When a levitated pump hangs upside down, this magnet body holds up its 1.56 kg rotor by a 46 mm steel disc, across 0.4 mm of air, with a coil of 184 ampere-turns that needs 56 mm² of section. Switched off, the rotor rests on a bearing with the disc 0.2 mm farther away, and the magnet must lift it from there. From the pole face as datum, a non-magnetic ring centres the body with a 58 mm lip 1.5 mm deep, and four M3 screws on a 52.5 mm circle from 45° come through from the back; a 14.5 mm nut spins in the middle, and a position sensor with a 17.9 mm plug enters there from behind. The housing's cover is 18 mm from the datum, of which screw heads and wires need 4 mm, and 600 bodies are needed a year for use in vacuum.

Fifteen newtons of rotor weight is the load. Ferritic 430 carries the flux and needs no plating in vacuum.

A window from 27 to 41 mm diameter and 9 mm deep takes the coil. It leaves an inner pole from 18 to 27 mm and an outer one that faces the disc from 41 to 46 mm. At 0.29 T these 660 mm² pull 22 N. That holds the floating rotor but does not lift it: across the 0.6 mm at rest, 184 ampere-turns pull only 22 × (0.4/0.6)² = 10 N. So the controller's designer is asked to give the coil 1.5 times its rated current for each lift: 184 × 0.6/0.4 = 276 ampere-turns, which bring back the 0.29 T and 22 N. The 7 N to spare raise the rotor by 0.2 mm in some 10 ms, too short to warm the coil, so its 56 mm² are still enough.

The body is 12 mm high, so 3 mm of steel closes the window at the back. Flux crowds most where that back meets the inner pole, and there it reaches 0.29 × 318/254 = 0.36 T, far from saturation.

The 18 mm bore clears the nut by 1.75 mm and takes the sensor's plug. The outside is turned to 57.94 mm for the lip, with a 0.5 mm chamfer to clear the lip's root. A 5 mm side hole leads the coil's wires out.

CAD program (OpenSCAD, mm):

```openscad
// Lower yoke.

$fn = 192;

EDGE = 0.5;
SLIP = 0.06;
CLEAR_3 = 3.4;
AXIAL_HOLES = [52.5, 4, 45];  // circle diameter, count, first angle
COLUMN_BORE = 58;
LOWER_LIP_D = 18;
LOWER_YOKE_H = 12;
WINDOW = [27, 41];
WINDOW_H = 9;
BUSH_D = 5;
eps = 0.01;

module holes(circle, d, z0, z1) {
    for (k = [0 : circle[1] - 1])
        rotate([0, 0, circle[2] + 360 * k / circle[1]])
            translate([circle[0] / 2, 0, z0 - eps])
                cylinder(d = d, h = z1 - z0 + 2 * eps);
}

module yoke(height) {
    inside = LOWER_LIP_D / 2;
    outside = (COLUMN_BORE - SLIP) / 2;

    difference() {
        rotate_extrude()
            polygon([
                [inside, 0],
                [WINDOW[0] / 2, 0],
                [WINDOW[0] / 2, WINDOW_H],
                [WINDOW[1] / 2, WINDOW_H],
                [WINDOW[1] / 2, 0],
                [outside - EDGE, 0],  // clears the root of the gap ring's lip
                [outside, EDGE],
                [outside, height],
                [inside, height]
            ]);

        translate([0, 0, WINDOW_H / 2])
            rotate([90, 0, 0])
                translate([0, 0, WINDOW[1] / 2 - 1])
                    cylinder(d = BUSH_D, h = COLUMN_BORE / 2 - WINDOW[1] / 2 + 1 + eps);
    }
}

difference() {
    yoke(LOWER_YOKE_H);
    holes(AXIAL_HOLES, CLEAR_3, 0, LOWER_YOKE_H);
}
```
